Design the road wheel for a light solar car that children build. The axle is a 2 mm steel rod with 0.3 mm × 45° chamfers, its centre 15 mm above a smooth floor. Wheel and rod turn together.

Datum: the rod's end, with inboard positive. The wheel must stop against that end, because this sets the axle's side play. A spacer collar 5.5 mm across has its outer face at 7.6 mm, and your wheel must bear on it there. The bracket begins at 12 mm and the deck's edge at 12.5 mm. Outboard you have 15 mm.

A child pushes the wheel on by hand, with about 30 N for the wheel itself and 20 N more for the collar ahead of it. Each wheel carries up to about 0.3 N, and 26 N on the tread when the car meets a wall. The whole car may weigh only 100 g. We buy 200,000 a year, at the lowest price you can reach.

One PP moulding does it all: tough in a bump, light, and cheap at 200,000 a year. The wheel is 30 mm across, as the axle height asks, and 8.4 mm wide.

The hub reaches 7.6 mm from the rod's end to the collar. Its 2.05 mm bore guides the rod, and three crush ribs at 1.92 mm, 2.5 mm long, grip it; I estimate 30 N. The bore ends in a shoulder coned at 45°, so the rod bears on its whole chamfer and does not dig in with its edge. Beyond that a 1.3 mm hole cores out the thick hub.

A 1.6 mm web with ten windows saves mass, and five ribs join hub and rim behind it. The tread's six rows step down by 0.25 mm on each side of the crown, and their grooves open away from it, so the mould pulls straight without slides. A dimple in the hub cap takes the gate, which keeps its stub off the tread.

The model, in CadQuery:

```python
"""Wheel. The rod's axis is z, which grows outboard; z = 0 is the open inner edge of the rim, 0.5 mm inboard of the rod's end."""

from math import radians, tan
import cadquery as cq

DRAFT = 1  # degrees, on moulded walls
LEAD_IN = 0.3  # chamfer on bores and shaft ends
ROOT_R = 0.8  # where a boss meets its wall
GRID = 5
GRID_ROWS = 15
BRACKET_SCREW_IN = 3  # from the bracket's outer face in to its screws
AXLE_D, AXLE_L = 2, 100
PUSH_BORE_D = 2.05  # guides the 2 mm rod
CRUSH_RIBS, CRUSH_RIB_ARC, CRUSH_GRIP_D = 3, 15, 1.92  # ribs in the bore, so many degrees wide, which the shaft flattens: they alone grip
CRUSH_L, CRUSH_RAMP = 2.5, 0.4  # the wheel goes on with about 30 N, its collar with 20 N
CORE_HOLE_D = 1.3  # cores the hubs out beyond the shaft's end
COLLAR_L = 4
SIDE_PLAY = 0.8  # what is left when both wheels are home on the axle's ends, each with its collar against its hub
WHEEL_D, WHEEL_W = 30, 8.4
TREAD_ROWS, TREAD_ROW_W, TREAD_BLOCKS = 6, 1.1, 60
TREAD_STEP = 0.25  # each row lies below the grooves of the row before it, so that the tread draws straight
TREAD_GROOVE_W, TREAD_GROOVE_DEPTH, EDGE_GROOVE_DEPTH = 0.6, 0.2, 0.5
SHOULDER_R, SIDEWALL_R, SIDEWALL_Z, BEAD_GROOVE = 2.6, 12.2, 8.1, 0.3
RIM_BORE_R, RIM_FILLET = 13.3, 1
WEB_Z, WEB_T = 5.5, 1.6
RING_R, RING_BORE_R = 11.6, 10.8
LOOPS = 5
LOOP_OUTSIDE = [(3.1, 1.3), (10.6, 5)]  # (radius, half width) at the tip and at the ring
LOOP_INSIDE = [(4.3, 0.8), (10.6, 3.2)]
LOOP_TIP_R, LOOP_CORNER_R, LOOP_NUB_D, WHEEL_WINDOW_R = 0.7, 0.9, 1.2, 7.4
CAP_D, CAP_DIMPLE_D, CAP_H = 3.6, 2, 0.6  # the dimple takes the gate
WHEEL_HUB_D, WHEEL_STOP_Z, WHEEL_CORE_L = 5.4, 0.5, 4.5  # the axle's end stops on a shoulder in the hub
WHEEL_SEAT = LEAD_IN + (PUSH_BORE_D - AXLE_D) / 2  # the shoulder is coned at 45 degrees, so that the axle bears on its whole chamfer
WHEEL_RIB_T, WHEEL_RIB_ANGLE = 1, 20.5
WHEEL_RIB_EDGE = [(2, 2), (6.4, 4.6), (11.3, 4.6), (12.3, 3.5), (12.7, 1), (13.5, 1)]  # (radius, height), from hub to rim
SCREW_Y = GRID * (GRID_ROWS - 1) / 2
BRACKET_Y = SCREW_Y + BRACKET_SCREW_IN
COLLAR_Y = BRACKET_Y + SIDE_PLAY / 2
WHEEL_Y = AXLE_L / 2 - WHEEL_STOP_Z
WHEEL_HUB_OUT = WHEEL_Y - COLLAR_Y - COLLAR_L  # the hub reaches to the collar
TREAD_W = TREAD_ROWS * TREAD_ROW_W
SLOPE = tan(radians(DRAFT))


def around(body, count, start=0):
    """Copies of a body, spaced evenly about the rod's axis."""
    return cq.Workplane("XY").polarArray(0, start, 360, count).eachpoint(lambda loc: body.val().moved(loc))


def boss(diameter, tip, root):
    """A drafted boss that hangs from a wall, rounded at its root."""
    r = diameter / 2
    return (
        cq.Workplane("XZ")
        .moveTo(r + ROOT_R, root)
        .lineTo(0, root)
        .lineTo(0, tip)
        .lineTo(r - (root - tip) * SLOPE, tip)
        .lineTo(r, root - ROOT_R)
        .radiusArc((r + ROOT_R, root), ROOT_R)
        .close()
        .revolve(360, (0, 0, 0), (0, 1, 0))
    )


def push_bore(mouth, length, cored, seat):
    """The room of a blind push-fit bore with crush ribs. It ends in a coned shoulder for the shaft and a cored hole."""
    r, grip, end = PUSH_BORE_D / 2, CRUSH_GRIP_D / 2, mouth + length
    start = end - CRUSH_L
    bore = (
        cq.Workplane("XZ")
        .polyline([
            (0, mouth),
            (r + LEAD_IN, mouth),
            (r, mouth + LEAD_IN),
            (r, end - seat),
            (r - seat, end),
            (CORE_HOLE_D / 2, end),
            (CORE_HOLE_D / 2 - cored * SLOPE, end + cored),
            (0, end + cored),
        ])
        .close()
        .revolve(360, (0, 0, 0), (0, 1, 0))
    )
    rib = (
        cq.Workplane("XZ")
        .polyline([(r, start - CRUSH_RAMP), (r, end), (grip, end), (grip, start)])
        .close()
        .revolve(CRUSH_RIB_ARC, (0, 0, 0), (0, 1, 0))
    )
    return bore.cut(around(rib, CRUSH_RIBS, 360 / CRUSH_RIBS * 0.25))


def tread_point(row, z):
    """(radius, height) on a row of blocks. The rows step down and draft away from the crown."""
    return WHEEL_D / 2 - TREAD_STEP * int(abs(row - (TREAD_ROWS - 1) / 2)) - abs(z - TREAD_W / 2) * SLOPE, z


def wheel_hollow():
    """The room inside the rim."""
    return (
        cq.Workplane("XZ")
        .polyline([(0, 0), (RIM_BORE_R, 0), (RIM_BORE_R - 2 * WEB_Z * SLOPE, WEB_Z), (0, WEB_Z)])
        .close()
        .revolve(360, (0, 0, 0), (0, 1, 0))
        .edges(">Z")
        .fillet(RIM_FILLET)
    )


def spoke_loops(rows, corner):
    """Five blunt wedges that open toward the ring."""
    (tip, tip_half), (end, end_half) = rows
    wedge = (
        cq.Workplane("XY", origin=(0, 0, WEB_Z))
        .polyline([(tip, -tip_half), (end, -end_half), (end + 1, -end_half), (end + 1, end_half), (end, end_half), (tip, tip_half)])
        .close()
        .extrude(WHEEL_W - WEB_Z)
        .intersect(cq.Workplane("XY", origin=(0, 0, WEB_Z)).circle(RING_BORE_R).extrude(WHEEL_W - WEB_Z))
        .edges("|Z and <X")
        .fillet(LOOP_TIP_R)
    )
    if corner:
        wedge = wedge.edges("|Z and (<Y or >Y)").fillet(corner)
    return around(wedge, LOOPS)


def tread_groove(row):
    """One groove across a row of blocks, opening away from the crown. Every other row is half a block further round."""
    depth = EDGE_GROOVE_DEPTH if row in (0, TREAD_ROWS - 1) else TREAD_GROOVE_DEPTH
    low, high = row * TREAD_ROW_W, WHEEL_W if row == TREAD_ROWS - 1 else (row + 1) * TREAD_ROW_W
    mouth, flip = (low, 0) if row < TREAD_ROWS / 2 else (high, 180)
    return (
        cq.Workplane("XY")
        .center(1.5 / 2, 0)
        .rect(1.5, TREAD_GROOVE_W)
        .extrude(high - low, taper=DRAFT)
        .rotate((0, 0, 0), (1, 0, 0), flip)
        .translate((tread_point(row, mouth)[0] - depth, 0, mouth))
        .rotate((0, 0, 0), (0, 0, 1), row % 2 * 180 / TREAD_BLOCKS)
    )


def wheel_rib():
    """A gusset at the hub that runs on, low, under a spoke and up the rim."""
    foot, top = WHEEL_RIB_T / 2 - WEB_Z * SLOPE, WHEEL_RIB_T / 2
    section = (
        cq.Workplane("YZ")
        .polyline([(-foot, 0), (foot, 0), (top, WEB_Z), (-top, WEB_Z)])
        .close()
        .extrude(WHEEL_D / 2)
    )
    return (
        cq.Workplane("XZ")
        .polyline([(WHEEL_RIB_EDGE[0][0], WEB_Z), *WHEEL_RIB_EDGE, (WHEEL_RIB_EDGE[-1][0], WEB_Z)])
        .close()
        .extrude(WHEEL_RIB_T, both=True)
        .intersect(section)
    )


face_z = WEB_Z + WEB_T

# inside each loop, and between the loops
openings = (
    cq.Workplane("XY", origin=(0, 0, WEB_Z))
    .circle(RING_BORE_R)
    .extrude(WHEEL_W - WEB_Z)
    .cut(spoke_loops(LOOP_OUTSIDE, 0))
    .union(spoke_loops(LOOP_INSIDE, LOOP_CORNER_R))
)
nubs = (
    cq.Workplane("XY", origin=(0, 0, WEB_Z))
    .polarArray(RING_BORE_R - LOOP_NUB_D / 4, 0, 360, LOOPS)
    .circle(LOOP_NUB_D / 2)
    .extrude(WHEEL_W - WEB_Z)
)
# only ten windows go through the web
web = cq.Workplane("XY", origin=(0, 0, WEB_Z)).circle(WHEEL_WINDOW_R).extrude(WEB_T)
openings = openings.cut(nubs).cut(web)

# tyre and face
steps = list(dict.fromkeys(tread_point(row, TREAD_ROW_W * (row + end)) for row in range(TREAD_ROWS) for end in (0, 1)))
wheel = (
    cq.Workplane("XZ")
    .polyline([(RING_R, WHEEL_W), (0, WHEEL_W), (0, 0), *steps])
    .radiusArc((SIDEWALL_R, SIDEWALL_Z), -SHOULDER_R)
    .lineTo(RING_R + BEAD_GROOVE, SIDEWALL_Z - BEAD_GROOVE)
    .lineTo(RING_R, SIDEWALL_Z - BEAD_GROOVE)
    .close()
    .revolve(360, (0, 0, 0), (0, 1, 0))
    .cut(wheel_hollow())
    .cut(openings)
)

# hub cap
cap = cq.Workplane("XY", origin=(0, 0, face_z)).circle(CAP_D / 2).circle(CAP_DIMPLE_D / 2).extrude(CAP_H)

wheel = (
    wheel.union(cap)
    .union(boss(WHEEL_HUB_D, -WHEEL_HUB_OUT, WEB_Z))
    .union(around(wheel_rib(), LOOPS, WHEEL_RIB_ANGLE))
    .cut(push_bore(-WHEEL_HUB_OUT, WHEEL_HUB_OUT + WHEEL_STOP_Z, WHEEL_CORE_L, WHEEL_SEAT))
)
for row in range(TREAD_ROWS):
    wheel = wheel.cut(around(tread_groove(row), TREAD_BLOCKS))

result = wheel
```
